- Drives a cart wheel's ring gear: module 5, 54 teeth, 20 degrees, 180 mm centre distance, three turns to one.
- Distances from the shaft's shoulder: ring gear's teeth 2 to 47; back of the wheel's flange at 58, its rim coming within 10 mm of the shaft's axis.
- Shaft 35 mm, ending at 41.5 with an M10 thread; parallel key 10 x 8 x 36. A 48 mm washer, 6 thick, clamps the pinion.
- It slides into mesh endways, outer end first, through a 110 mm bore.
- Peak 450 N m if one wheel takes all the drive; 75 rpm; greased, some dust.
- 200 a year.

Ratio and centres fix 18 teeth of module 5. That is just enough to avoid undercutting at 20 degrees, and the 100 mm tip circle passes the 110 bore.

The peak puts 450 / 0.045 = 10 kN on the teeth. Over 45 mm of face that is 10,000 / (45 x 5 x 0.31) = 143 MPa at the root. Being the smaller gear, it meets each tooth three times as often, so I use 42CrMo4, hobbed and then hardened. The bore is ground afterwards.

The pinion is 50 long and overlaps the ring gear at both ends. A recess, 50 across and 8 deep, sinks the washer clear of the wheel's flange. The 42 left is 0.5 more than the shaft's seat, so the washer clamps the pinion and not the shaft's end.

The teeth are chamfered at the outer end, which enters first. Behind the broached keyway 17 mm of steel remains.

The model, in CadQuery:

```python
"""Pinion. Its teeth are chamfered at the end that slides into mesh."""

import math
import cadquery as cq

LEAD_IN = 1
MODULE = 5
PINION_TEETH = 18
BACKLASH = 0.25
PINION_L = 50
PINION_CBORE = (50, 8)
SHAFT_D = 35
KEY_W = 10
KEYWAY_TO = 20.8
TOOTH_LEAD = 2


def turned(*points):
    """The round piece with the half section (radius, z)."""
    return cq.Workplane("XZ").polyline(points).close().revolve(360, (0, 0, 0), (0, 1, 0))


def toothed(teeth, root_r):
    """The outline of a 20 degree involute spur gear with a tooth on the x axis."""
    pitch = MODULE * teeth / 2
    base, tip, root = pitch * math.cos(math.radians(20)), pitch + MODULE, pitch - 1.25 * MODULE

    def involute(r):
        a = math.acos(min(base / r, 1))
        return math.tan(a) - a

    def half_tooth(r):
        return (math.pi * MODULE / 2 - BACKLASH) / (2 * pitch) + involute(pitch) - involute(r)

    def place(r, a):
        return (r * math.cos(a), r * math.sin(a))

    start = max(base, root)
    radii = [start + (tip - start) * (n / 6) ** 2 for n in range(7)]
    # the root fillet runs from the radial foot of the flank to the root circle
    foot = math.sqrt((root + root_r) ** 2 - root_r**2)
    heel = half_tooth(start) + math.asin(root_r / (root + root_r))

    outline = cq.Workplane("XY").moveTo(*place(tip, -half_tooth(tip)))
    for k in range(teeth):
        a = 2 * math.pi * k / teeth
        gap = a + math.pi / teeth
        b = a + 2 * math.pi / teeth
        falling = [place(r, a + half_tooth(r)) for r in reversed(radii)]
        rising = [place(r, b - half_tooth(r)) for r in radii]
        outline = (
            outline.threePointArc(place(tip, a), falling[0])
            .spline(falling[1:], includeCurrent=True)
            .lineTo(*place(foot, a + half_tooth(start)))
            .tangentArcPoint(place(root, a + heel), relative=False)
            .threePointArc(place(root, gap), place(root, b - heel))
            .tangentArcPoint(place(foot, b - half_tooth(start)), relative=False)
            .lineTo(*rising[0])
            .spline(rising[1:], includeCurrent=True)
        )
    return outline.close()


tip = MODULE * (PINION_TEETH + 2) / 2
result = (
    toothed(PINION_TEETH, 0.5 * MODULE)
    .extrude(PINION_L)
    .cut(turned((tip - TOOTH_LEAD - 1, PINION_L + 1), (tip + 1, PINION_L - TOOTH_LEAD - 1), (tip + 1, PINION_L + 1)))
    .faces("<Z")
    .workplane(origin=(0, 0, 0))
    .cskHole(SHAFT_D, SHAFT_D + 2 * LEAD_IN, 90)
    .faces(">Z")
    .workplane(origin=(0, 0, PINION_L))
    .hole(*PINION_CBORE)
    .cut(cq.Workplane("XY").box(KEYWAY_TO, KEY_W, PINION_L, centered=(False, True, False)))
)
```
